- Drives a toy robot's arm, and gives way when a child forces the arm in either direction.
- Datum: the shoulder axis and the rear face of the arm's lever.
- The lever has a hub, 6.4 mm across, and a lug, 3.4 mm wide, that stands between 4.4 and 6.5 mm from the axis.
- A driving pin, 3.15 mm thick, moves in line with the lug. It lies 10.1 mm from the axis at one end of its stroke and 15.2 mm at the other. Reckon its force at the shortest lever, 10 mm.
- There is 2.9 mm of depth behind the lever.
- Raising the arm takes 9 mN m, and the drive must feel stiff up to at least 12.
- A forced arm turns up to 45° away from the pin. The pin may then bear 6 N at most.
- 400,000 a year.

One spring must be stiff at first and then soft, both ways. A coil with two legs does this. The legs grip the lug under preload and also straddle the pin. Whichever way the arm is forced, lug and pin push the legs apart, and nothing moves until the preload is passed, but for the pin's 0.25 mm of play between the legs, at most 1.4° at the arm.

I take 0.7 mm spring steel wire, two turns on a mean radius of 3.85 mm. The rate is about 206,000 × 0.7⁴ / (64 × 7.7 × 2.06) = 49 N mm per radian. A preload of 22° gives about 17 mN m, once the legs' own bending is counted. At 45° more it reaches some 50 mN m, or 5 N on the pin. The wire then sees 32 × 50 / (π × 0.7³) = 1,480 MPa, which hard-drawn wire stands.

The program draws the spring as it sits on the lug, with its legs parallel. Wound to that shape, its legs would lie 3.34 mm apart on the 3.4 mm lug and give less than 1 mN m of preload, where the drive needs 12. So I order it by its free shape, wound with its legs crossing at 22° and a bore of 7.2 mm, which the preload brings to the drawn 7.0 mm.

Winding up shrinks the coil. Its 7.0 mm bore falls to about 6.6 mm and still clears the hub. The legs end 17.2 mm from the axis, 2 mm past the pin's farthest place. The coil is 2.3 mm high.

CAD program (CadQuery, mm):

```python
"""Shoulder spring, drawn as it sits on the lug; it is wound with its legs crossing at 22 degrees and a bore of 7.2.

Z is the shoulder axis and points to the rear; the lever's rear face lies at z = -0.4. The legs run along X, toward the pin.
"""

import math
import cadquery as cq

SHOULDER = (34, 120.5)
PLAY = 0.2
STROKE = 10
PIN_D = 3.2
SHOULDER_PIN = (24, 119)
SHOULDER_SPRING = (0.7, 3.85, 2, 22)  # it yields from 17 mN m, where raising the arm takes 9; 50 mN m at the far stop, 5 N on the pin
SPRING_GAP, SPRING_BEND, SPRING_OVERHANG = 0.05, 1.5, 2  # between turns; the legs' bend, in wires; past the pin's centre
DRIVE_LUG = (2.1, PIN_D + PLAY)


def scissor_legs(pivot, pin, spring):
    """Half the distance between a spring's legs, the angle by which each end of the coil passes the middle, and where the legs begin and end."""
    wire_d, radius, *_ = spring
    bend, half = SPRING_BEND * wire_d, (DRIVE_LUG[1] + wire_d) / 2 - 0.03
    past = math.asin((half - bend) / (radius + bend))
    reach = max(math.dist(pivot, (pin[0], pin[1] - drop)) for drop in (0, STROKE))
    return half, math.degrees(past), (radius + bend) * math.cos(past), round(reach + SPRING_OVERHANG, 1)


pivot = SHOULDER
pin = SHOULDER_PIN
spring = SHOULDER_SPRING

wire_d, radius, turns, _ = spring
half, past, root, tip = scissor_legs(pivot, pin, spring)
pitch = wire_d + SPRING_GAP
coil = cq.Wire.makeHelix(pitch, pitch * (turns + past / 180), radius)
turning = coil.rotate(cq.Vector(0, 0, 0), cq.Vector(0, 0, 1), -past).Edges()[0]

edges = [turning]
for end, way in ((0, -1), (1, 1)):
    start, heading = turning.positionAt(end), turning.tangentAt(end) * way
    bend = cq.Edge.makeTangentArc(
        start, heading, cq.Vector(root, way * half, start.z + heading.z * SPRING_BEND * wire_d)
    )
    foot = bend.positionAt(1)
    leg = cq.Edge.makeLine(foot, foot + bend.tangentAt(1) * (tip - root))
    edges += [bend, leg]
path = cq.Wire.assembleEdges(edges)

result = (
    cq.Workplane(cq.Plane(origin=leg.positionAt(1), normal=leg.tangentAt(1)))
    .circle(wire_d / 2)
    .sweep(path, transition="transformed")
)
```
